We need the outline and cut-outs of the board between 24 drives and the fans; the circuit comes from electronics. Datum: chassis centre and mid-height, seen from the rear, mm.

Front side: drive sockets 4.6 wide and 41.5 high, centred 4.8 up, at 17.2 pitch from -200, plus 1.6 after the 8th and 16th. Rear side: two card sockets, 92 x 7.4, centred 55.3 right, at 28.2 down and 7.8 up. Electronics also wants the lower edge kept whole between sockets at gaps 3, 4, 6, 8, 9 and 12 from the left, and an unbroken band across the middle for tracks.

Tabs with M3 threads support the front face at -199.5, -113.5, 5.5, 110.3 and 199.3, each 31.5 up and down. The tub is 433.2 x 85.6 inside. All cooling air, about 95 m³/h, has to get through the board. 2,000 a year.

This board is also the wall that the cooling air must pass, so its windows matter as much as its outline. It is multilayer FR-4, 2.4 mm thick and 428 x 82 mm, which leaves 2.6 mm at each side and 1.8 mm above and below. Ten 3.2 mm holes match the tabs.

Neighbouring drive sockets leave 12.6 mm between them. A window 6.5 mm wide in the middle keeps 3 mm of board on either side. Seventeen windows are 25 mm high, and eleven more, 11 mm high, sit near the lower edge wherever electronics doesn't need the space. Above the card sockets, six shorter ones of 15 mm start 2 mm clear of the upper socket. The band between the rows stays whole for tracks.

Together they open about 41 cm², so 95 m³/h passes at 0.0264 / 0.0041 = 6.4 m/s. Corners inside the windows are rounded to 1.5 mm for the router.

The part in CadQuery (millimetres):

```python
"""Backplane. Its top faces the rear; the drive sockets stand on its underside."""

import cadquery as cq

SIDES = (-1, 1)
SLOT_X = 55.3
FINGERS = 84
DRIVE_PLUG_X = -4
BAY_PITCH, BANK, BANK_GAP = 17.2, 8, 1.6
BAY_X = [-196 + k * BAY_PITCH + k // BANK * BANK_GAP for k in range(3 * BANK)]
BACK_T = 2.4
BACK_W = 428
BACK_H = 82
BACK_TAB_X = [BAY_X[k] - dx for k, dx in ((0, 3.5), (5, 3.5), (12, 6.5), (18, 6.5), (23, 3.5))]
WINDOW_W, WINDOW_X, LOW_ROW = 6.5, DRIVE_PLUG_X + BAY_PITCH / 2, -29
SHUT_WINDOWS = (2, 3, 5, 7, 8, 11)  # room for the power inlet, the line driver, the controller and a screw
BACK_HOLES = [(x, k * 31.5) for k in SIDES for x in BACK_TAB_X]


def windows(points, high):
    """Cutters for a row of windows of one height."""
    return (
        cq.Workplane("XY")
        .pushPoints(points)
        .rect(WINDOW_W, high)
        .extrude(BACK_T)
        .edges("|Z")
        .fillet(1.5)
    )


short, tall, low = [], [], []
for k, x in enumerate(x + WINDOW_X for x in BAY_X[:-1]):
    if abs(x - SLOT_X) < FINGERS / 2 + 9:
        short.append((x, 21))
    else:
        tall.append((x, 16))
        if k not in SHUT_WINDOWS:
            low.append((x, LOW_ROW))

result = (
    cq.Workplane("XY")
    .box(BACK_W, BACK_H, BACK_T, centered=(True, True, False))
    .edges("|Z")
    .fillet(2)
    .faces(">Z")
    .workplane(origin=(0, 0, 0))
    .pushPoints(BACK_HOLES)
    .hole(2 * 1.6)
    .cut(windows(short, 15))
    .cut(windows(tall, 25))
    .cut(windows(low, 11))
)
```
